- Horizontal base of a seabed lander; it joins legs, tower and lift drive.
- Datum: drive axis, x right, y forward.
- Drive above: 50 mm nose through the centre, four M5 screws on the axes at radius 33; thrust 400 N.
- Three 5 mm leg plates below, at 16°, 164° and 270° from +x. They slide in from outside; a neck 22 mm long stops centred at radius 215. M5 screws at radii 80 and 238.
- Posts above, M6: (±168, 80) and (±134, -74). They carry two 7 kg cylinders, or 850 N in a hoist.
- Two 12 mm rods slide through at (±108, 94), in bushes with 20 mm necks; 106 N sideways each. Their spacing varies slightly.
- M5 stop screws: (±53, 34).
- Brace hanger below: 4 mm plate at y = -75, 12 mm tabs at x = ±108.
- Sea water; 12 a year.

All the interfaces lie in one plane, so the deck is a flat plate of 316, laser cut. I choose 5 mm: at 4 mm the bending stress would rise by (5/4)² = 1.56. I estimate 140 MPa with both cylinders standing, still to be tested, so 4 mm would reach about 220 MPa, past the yield of soft 316. The hoist pulls the other way, with up to 850 N on the same four posts, and I have no stress for it yet: the first deck must pass a proof lift at that load before the lander is used.

Each leg gets a radial slot 5.5 mm wide, open at the deck's tip and ending at radius 203.5, just inside the leg's neck. The slot also passes the screw at radius 238. Lobes reach out to the posts and rods, and four windows take out metal between the load paths.

Laser edges are too rough to locate bushes, so those two seats are milled to 20 mm H8. The right one is round. The left one is 1 mm longer across the deck, so its bush can follow the rods' real spacing. The hanger's tabs enter two slots from below and are welded there.

CAD program (CadQuery, mm):

```python
"""Deck."""

import math
import cadquery as cq

PLATE = 4  # the brace hanger
THICK_PLATE = 5  # deck and legs
TAB_PLAY = 0.25  # between two cut edges
SHEET_PLAY = 0.3  # a plate may come so much thicker
SLOT_PLAY = SHEET_PLAY + 0.2  # a cut slot, across the plate that stands in it
CLEAR = {2.5: 2.9, 3: 3.4, 4: 4.5, 5: 5.5, 6: 6.6}  # clearance holes, ISO 273
LEG_SPLAY = 16
LEG_ANGLES = (LEG_SPLAY, 180 - LEG_SPLAY, 270)
DECK_Z = 418  # top face, above the seabed; the deck is drawn with its underside at z = 0
ROOT_SCREW_R = 80
CLEAT_TAB = 12
CLEAT_SEAT = 22
CLEAT_AT = ((215, DECK_Z + 0.3), (288, 388))
GUSSET_Y = -75
GUSSET_TAB_X = 108
DECK_TIP_R, DECK_TIP_W = 253, 30
DECK_HUB_R = 75
FRONT_POST, REAR_POST = (168, 80), (134, -74)
LOBE_R = 15
STOP_BOLT = (53, 34)
ROD_AT = (108, 94)
BUSH_NECK = 20
BUSH_FLOAT = 1
NOSE_D = 50
BASE_SCREW_R = 33
BASE_SCREWS = 4


def polar(radius, angle):
    return radius * math.cos(math.radians(angle)), radius * math.sin(math.radians(angle))


def both_sides(*points):
    """The points, and their mirror images about the y axis."""
    return [(side * x, y) for x, y in points for side in (1, -1)]


def outline(*corners):
    """A plate with its corners at (x, y) or (x, y, corner radius)."""
    plate = cq.Workplane("XY").polyline([c[:2] for c in corners]).close().extrude(THICK_PLATE)
    for x, y, radius in (c for c in corners if len(c) > 2):
        corner = cq.selectors.NearestToPointSelector((x, y, THICK_PLATE / 2))
        plate = plate.edges(corner).fillet(radius)
    return plate


def symmetric(*half):
    """An outline from its right half."""
    return outline(*half, *[(-c[0], *c[1:]) for c in reversed(half) if c[0]])


POSTS = both_sides(FRONT_POST, REAR_POST)

(fx, fy), (rx, ry), (bx, by) = FRONT_POST, REAR_POST, ROD_AT

hub = cq.Workplane("XY").circle(DECK_HUB_R).extrude(THICK_PLATE).rotate((0, 0, 0), (0, 0, 1), 180)
side_windows = (
    outline((40, 7), (158, 35), (96, -46), (40, -25))
    .union(outline((22, -40), (83, -63), (22, -145)))
    .cut(hub)
    .edges("|Z")
    .fillet(4)
)

deck = symmetric(
    (DECK_TIP_W / 2 - 2, -205), (110, -86, 12), (rx + 13, ry - 13, 12), (rx + 13, ry + 18, 10),
    (138, -34, 10), (198, 46), (fx + 24, 66), (fx + LOBE_R, 72, 3),
    (fx + LOBE_R, fy + LOBE_R, 14), (fx - LOBE_R, fy + LOBE_R, 14), (fx - LOBE_R, 74, 5),
    (bx + 19, 74, 5), (bx + 19, by + 19, 18), (bx - 19, by + 19, 18), (bx - 19, 74, 8),
)

leg_tip = (
    cq.Workplane("XY")
    .box(70, DECK_TIP_W, THICK_PLATE, centered=(True, True, False))
    .edges("|Z")
    .fillet(12)
    .translate((DECK_TIP_R - 70 / 2, 0, 0))
)
leg_slot = (
    cq.Workplane("XY")
    .box(DECK_TIP_R, THICK_PLATE + SLOT_PLAY, THICK_PLATE, centered=(False, True, False))
    .translate((CLEAT_AT[0][0] - CLEAT_SEAT / 2 - 0.5, 0, 0))
)
for angle in LEG_ANGLES:
    deck = deck.union(leg_tip.rotate((0, 0, 0), (0, 0, 1), angle))
    deck = deck.cut(leg_slot.rotate((0, 0, 0), (0, 0, 1), angle))  # the leg slides in here

deck = deck.cut(side_windows).cut(side_windows.mirror("YZ"))
deck = deck.pushPoints([(0, 0)]).circle((NOSE_D + TAB_PLAY) / 2).cutBlind(THICK_PLATE)

# A round seat on the right and an oblong one on the left, in which the bush floats; both are milled to size.
deck = deck.pushPoints([(bx, by)]).circle(BUSH_NECK / 2).cutBlind(THICK_PLATE)
deck = deck.pushPoints([(-bx, by)]).slot2D(BUSH_FLOAT + BUSH_NECK, BUSH_NECK).cutBlind(THICK_PLATE)

deck = deck.pushPoints(POSTS).circle(CLEAR[6] / 2).cutBlind(THICK_PLATE)
deck = (
    deck.pushPoints([polar(ROOT_SCREW_R, a) for a in LEG_ANGLES] + both_sides(STOP_BOLT))
    .circle(CLEAR[5] / 2)
    .cutBlind(THICK_PLATE)
)
deck = deck.polarArray(BASE_SCREW_R, 0, 360, BASE_SCREWS).circle(CLEAR[5] / 2).cutBlind(THICK_PLATE)
deck = (
    deck.pushPoints(both_sides((GUSSET_TAB_X, GUSSET_Y)))
    .rect(CLEAT_TAB + TAB_PLAY, PLATE + SLOT_PLAY)
    .cutBlind(THICK_PLATE)
)

result = deck
```
